We need the door that closes the battery bay under a toy spider. Only a tool may open it. 100,000 a year.

Datum: centre of the opening, on the outer face; x across, y to the rear, z into the toy.
- Recess: 60.4 x 32 mm, 1.8 mm deep. A lobe 8.4 mm wide at x = -12 runs back to y = 23.2.
- A 2.6 mm tapping screw enters the chassis at (-12, 19). A 5 mm retaining washer sits on it just inside the recess.
- At x = ±25 the front wall has notches 4 mm wide, open up to z = 4. Ahead of them, from y = -17.1 forward, lies a floor 1.8 mm thick with free room above.
- Two AA cells, up to 14.5 mm across, lie along x at y = ±7.3, z = 9.2, with two more above them. All four weigh 92 g.
- An 8 mm pull ribbon crosses the middle, at x = 0.

The cells must not rattle together, and the outside should lie flush.

One screw is enough if the front edge holds itself. So the door has two hooks at the front and a tab for the screw at the rear. It is moulded in ABS, which gives plate, hooks and ribs in one shot.

The plate is 60 x 31.6 x 1.8 mm. That leaves 0.2 mm all round, and the plate itself lies flush. The hooks are 3.6 mm wide and 1.45 mm thick. They reach 2.2 mm over the floor ahead of the notches, so the door goes in tilted, hooks first, and swings shut. The tab takes the screw through a 2.9 mm hole, which the thread passes freely while the washer keeps the screw in the door. A pan head would stand 2.2 mm proud, so the screw has a countersunk head, up to 5.2 mm across, and the hole a 90° countersink. This is 5.6 mm wide, so that the 0.2 mm land at the head's rim sinks in too and the outside lies flush. The countersink is 1.35 mm deep and leaves 0.45 mm of the plate under it.

Two wedges on the inner face stand 4.2 mm high in the valley between the lower cells and hold them apart. They are 2.8 mm thick at the root, with 10° of draft. They start 5.5 mm from the middle, so the ribbon runs free between them.

CAD program (build123d, mm):

```python
"""Battery door. The origin is the whole toy's: the brief's datum lies at (0, 72.5, 8.5), and the axes point the same ways."""

import math
from build123d import *

WALL = 1.8
DRAFT = 0.6
CLEAR_D = 2.9
SINK_D = 5.6  # takes a countersunk head of 5.2 with a land of 0.2 at its rim
BELLY_Z = 8.5
BAY_Y = 72.5
BAY_W = 29.4
BAY_HALF = 25.6
BAY_WALL = 1.9
CELL_RIB = (2.8, 4.2)
DOOR_T, DOOR_HALF, DOOR_W, DOOR_SCREW, DOOR_TAB_W, HOOK_X, HOOK_W = 1.8, 30.0, 31.6, (-12, 91.5), 8.0, 25.0, 3.6
RIBBON_W = 8.0
BAY_FRONT = BAY_Y - BAY_W / 2 - BAY_WALL - 0.33  # the bay's outer face at the door


def drafted(sketch, base, height, angle=DRAFT, mode=Mode.ADD):
    """A sketch on the plane base, extruded with draft: it narrows on its way, or widens if the angle is negative."""
    pull = base if height > 0 else -base
    with BuildPart(mode=Mode.PRIVATE) as prism:
        extrude(sketch, abs(height), dir=pull.z_dir)
        if angle:
            draft([f for f in prism.faces() if abs(f.normal_at().dot(pull.z_dir)) < 0.5], pull, angle)
    add(prism.part, mode=mode)


def block(x0, x1, y0, y1, z0, z1, r=0.0, draft=DRAFT, mode=Mode.ADD, at=Plane.XY):
    """A rib, pad or pocket that has its size at z0 and narrows toward z1."""
    with BuildSketch(at.offset(z0)) as outline:
        with Locations(((x0 + x1) / 2, (y0 + y1) / 2)):
            RectangleRounded(abs(x1 - x0), abs(y1 - y0), r) if r else Rectangle(abs(x1 - x0), abs(y1 - y0))
    drafted(outline.sketch, at.offset(z0), z1 - z0, draft, mode)


def pegs(d, spots, z0, z1, draft=DRAFT, mode=Mode.ADD, at=Plane.XY):
    """Round bosses or holes that are d across at z0 and narrow toward z1."""
    end = d / 2 - abs(z1 - z0) * math.tan(math.radians(draft))
    radii = (d / 2, end) if z1 > z0 else (end, d / 2)
    with Locations(*[at * Pos(x, y, (z0 + z1) / 2) for x, y in spots]):
        Cone(*radii, abs(z1 - z0), mode=mode) if draft else Cylinder(d / 2, abs(z1 - z0), mode=mode)


def holes(d, spots, z0, z1, at=Plane.XY):
    pegs(d, spots, z0, z1, 0, Mode.SUBTRACT, at)


def door_outline(grow=0.0, z=BELLY_Z):
    with BuildSketch(Plane.XY.offset(z)) as outline:
        with Locations((0, BAY_Y)):
            RectangleRounded(2 * (DOOR_HALF + grow), DOOR_W + 2 * grow, 1 + grow)
        with Locations((DOOR_SCREW[0], DOOR_SCREW[1] - 2)):
            RectangleRounded(DOOR_TAB_W + 2 * grow, DOOR_TAB_W + 4 + 2 * grow, 3 + grow)
    return outline.sketch


def cell_ribs(z, way):
    """The wedges that stand on the door between the two lower cells; the ribbon runs between them."""
    for side in (1, -1):
        block(side * (RIBBON_W / 2 + 1.5), side * (BAY_HALF - 3), BAY_Y - CELL_RIB[0] / 2, BAY_Y + CELL_RIB[0] / 2, z, z + way * CELL_RIB[1], draft=10)


top = BELLY_Z + DOOR_T
with BuildPart() as part:
    extrude(door_outline(), DOOR_T)
    cell_ribs(top, 1)
    holes(CLEAR_D, [DOOR_SCREW], BELLY_Z, top)
    pegs(SINK_D, [DOOR_SCREW], BELLY_Z, BELLY_Z + (SINK_D - CLEAR_D) / 2 + 0.1, 45, Mode.SUBTRACT)  # the screw's head lies flush
    for side in (1, -1):
        x0, x1 = side * (HOOK_X - HOOK_W / 2), side * (HOOK_X + HOOK_W / 2)
        block(x0, x1, BAY_FRONT + 0.4, BAY_Y - DOOR_W / 2 + 1, BELLY_Z, top + 0.3, draft=0)
        block(x0, x1, BAY_FRONT - 2.4, BAY_Y - DOOR_W / 2 + 1, BELLY_Z + WALL + 0.05, BELLY_Z + WALL + 1.5, draft=0)

result = part.part
```
